Both hooks of a 3 t chain hoist hang by a threaded shank from a crosshead. A nut on the shank carries the whole load and turns on the crosshead as the hook swivels. Heights are from the crosshead's seat.

- Shank: M18 x 1.5, ending 8 mm above the seat.
- Crosshead: flat seat 32 mm wide. In it is a recess of 24 mm diameter, 10.5 mm deep, above an 18.5 mm bore.
- Lock: a 4 mm spring pin, 24 mm long, crosses the shank 4 mm above the seat. The nut must not unscrew, wherever its thread happens to start.
- Load chain: passes 12 mm above the seat.
- Load: 29.4 kN; 44.1 kN at proof load without permanent set.
- Two per hoist, 16,000 a year.

A nut for this load should have about one diameter of thread, 18 mm, but the chain passes 12 mm above the seat. So only 8 mm of the nut stands above the seat and a 10 mm spigot goes down into the crosshead. The spigot is 23.5 mm across and stops 0.5 mm short of the recess floor, so the load goes through the flange.

The flange is 30 mm across. It bears on a ring from 24 to 29.4 mm: 29.4 kN / 226 mm² = 130 MPa. Tempered 42CrMo4 takes that, and the proof load as well.

A slot 4.5 mm wide and 6.5 mm deep crosses the top. The nut is turned until the slot lines up with the hole in the shank, at most half a turn or 0.75 mm of height. The slot is deep enough for the 4 mm pin in either position.

The nut is round apart from the slot, so it is turned and tapped from bar, then slotted.

The model, in FreeCAD:

```python
"""Hook nut."""

import FreeCAD as App
import Part
from FreeCAD import Vector

SHANK_D = 18
HOOK_NUT_D = 30
HOOK_NUT_H = 8
NUT_SLOT_W = 4.5
NUT_SLOT_H = 6.5
SPIGOT_D = 23.5
SPIGOT_L = 10


def steps(z, *lengths):
    """Outline (r, z) of a shaft from z on; each length is: diameter, where it ends, and chamfers at its start and end."""
    points = []
    for d, end, *edges in lengths:
        first, last = edges or (0, 0)
        points += [(d / 2 - first, z), (d / 2, z + first), (d / 2, end - last), (d / 2 - last, end)]
        z = end
    return list(dict.fromkeys(points))


def turned(outline, bore=0):
    points = [(bore / 2, outline[0][1]), *outline, (bore / 2, outline[-1][1])]
    points.append(points[0])
    profile = Part.Face(Part.makePolygon([Vector(r, 0, z) for r, z in points]))
    return profile.revolve(Vector(0, 0, 0), Vector(0, 0, 1), 360)


HOOK_NUT = steps(-SPIGOT_L, (SPIGOT_D, 0, 0.5, 0), (HOOK_NUT_D, HOOK_NUT_H, 0.3, 3))

nut = turned(HOOK_NUT, SHANK_D)
slot = Part.makeBox(
    2 * HOOK_NUT_D, NUT_SLOT_W, NUT_SLOT_H,
    Vector(-HOOK_NUT_D, -NUT_SLOT_W / 2, HOOK_NUT_H - NUT_SLOT_H),
)

result = nut.cut(slot)
Part.show(result)
```
